Inside the top of the robot's pole, a 42 mm bore, hang a stepper, a circuit board and the ends of the leads. One bracket should carry them all, so that they lift out with the head. Datum: the underside of the collar above, on the pole's axis; y is rearward.

- Collar: a 27 mm spigot, 1 mm long, and two M3 threads at x = ±17.2.
- Stepper: ears at x = ±15.5, y = 7.3, with their upper face 22.5 mm below the datum. The can is 24 mm across and 19 mm long. Its shaft and pinion point up and end 4.5 mm below the datum.
- A 20 mm gear turns on the axis, its teeth 5 to 10 mm below the datum.
- Board: 32 × 130 mm, upright, forward face at y = −12. Its holes lie on the centre line, 66, 120 and 162 mm down.
- Leads: to be held 223 mm down against a 10 N tug.

The motor gives 17 mN m and is set into mesh on its screws. Thirty a year.

Motor, board and leads lie at three depths in a narrow bore. A bent or milled bracket would take several pieces, while sintered PA12 makes it in one without a tool.

A 3 mm ring, 40.6 mm across, screws to the collar and leaves 0.7 mm to the bore. Its 27.4 mm opening fits the collar's spigot and passes over the gear. Two 6 mm posts reach down 22.5 mm to the stepper's ears, with holes for thread-forming screws. The ears' own play then allows the mesh to be set.

A spine 12 mm wide runs down the front wall for 229 mm. Its back follows the bore, so it is up to 4.8 mm thick and still leaves the middle free for wires. Three bosses on it carry the board.

Near its end a groove keeps a cable tie from slipping. There 2.9 × 12 mm remains. A pull of 10 N gives 0.3 MPa, and as the leads lie 3 mm off the middle of that section, it also bends it by 1.8 MPa. That makes some 2 MPa, where sintered PA12 bears about 40.

The part in build123d (millimetres):

```python
"""Motor cage. Hangs in the tube's top, with the pan stepper and the head board; the leads are tied to its tail."""

from build123d import *

UP = (Align.CENTER, Align.CENTER, Align.MIN)
DOWN = (Align.CENTER, Align.CENTER, Align.MAX)
SIDES = (1, -1)
CLEAR = {2: 2.4, 3: 3.4, 4: 4.5, 5: 5.5}
PILOT = {2.2: 1.7, 2.5: 2, 2.9: 2.3}  # for thread-forming screws
UPPER_Z = 1192
MODULE = 0.5
GEAR_TEETH = 38
PINION_TEETH = 19
GEAR_DISTANCE = MODULE * (GEAR_TEETH + PINION_TEETH) / 2 + 0.05
GEAR_W = 5
PINION_L = 14
SHAFT_L = 26
STEPPER_OFFSET = 7
STEPPER_EARS = 15.5
STEPPER_SHOULDER = 4
STEPPER_BACK = STEPPER_SHOULDER + PINION_L - GEAR_W - 0.5  # from the gear's underside to the stepper's face
PAN_FLANGE_Z = UPPER_Z + 17
PAN_STEPPER_Z = PAN_FLANGE_Z - SHAFT_L - STEPPER_BACK
CAGE_Z, CAGE_POSTS = UPPER_Z + 1, [(s * STEPPER_EARS, GEAR_DISTANCE - STEPPER_OFFSET) for s in SIDES]
CAGE_R = 20.3
CAGE_T = 3
CAGE_SCREWS = [(s * 17.2, 0) for s in SIDES]
SPINE_W, SPINE_Y, TIE_Z, TIE_W, TIE_BACK_Y = 12, -15.5, 970, 2.5, -18.4
HEAD_BOARD_Y = -12
HEAD_BOARD_Z = 1075
HEAD_BOARD_HOLES = [(0, 52), (0, -2), (0, -44)]


def toward(origin, way):
    """A place whose z points that way."""
    return Plane(origin, z_dir=way).location


bosses = [toward((x, HEAD_BOARD_Y, HEAD_BOARD_Z + z - CAGE_Z), (0, 1, 0)) for x, z in HEAD_BOARD_HOLES]
with BuildPart() as cage:
    with Locations((0, SPINE_Y, 0)):
        Box(SPINE_W, 5, CAGE_Z - TIE_Z + 6, align=(Align.CENTER, Align.MAX, Align.MAX))
    with Locations((0, TIE_BACK_Y, TIE_Z - CAGE_Z)):
        Box(SPINE_W, 5, TIE_W + 0.6, align=(Align.CENTER, Align.MAX, Align.CENTER), mode=Mode.SUBTRACT)
    with Locations(bosses):
        Cylinder(3.3, 6, align=DOWN)
    Cylinder(CAGE_R, CAGE_Z, align=DOWN, mode=Mode.INTERSECT)
    Cylinder(CAGE_R, CAGE_T, align=DOWN)
    with Locations(CAGE_SCREWS):
        Hole(CLEAR[3] / 2)
    with Locations(CAGE_POSTS):
        Cylinder(3, CAGE_Z - PAN_STEPPER_Z, align=DOWN)
        with Locations((0, 0, PAN_STEPPER_Z - CAGE_Z)):
            Cylinder(PILOT[2.5] / 2, 9, align=UP, mode=Mode.SUBTRACT)
    Cylinder(13.7, CAGE_T, align=DOWN, mode=Mode.SUBTRACT)
    with Locations(bosses):
        Cylinder(PILOT[2.9] / 2, 10, align=DOWN, mode=Mode.SUBTRACT)

result = cage.part
```
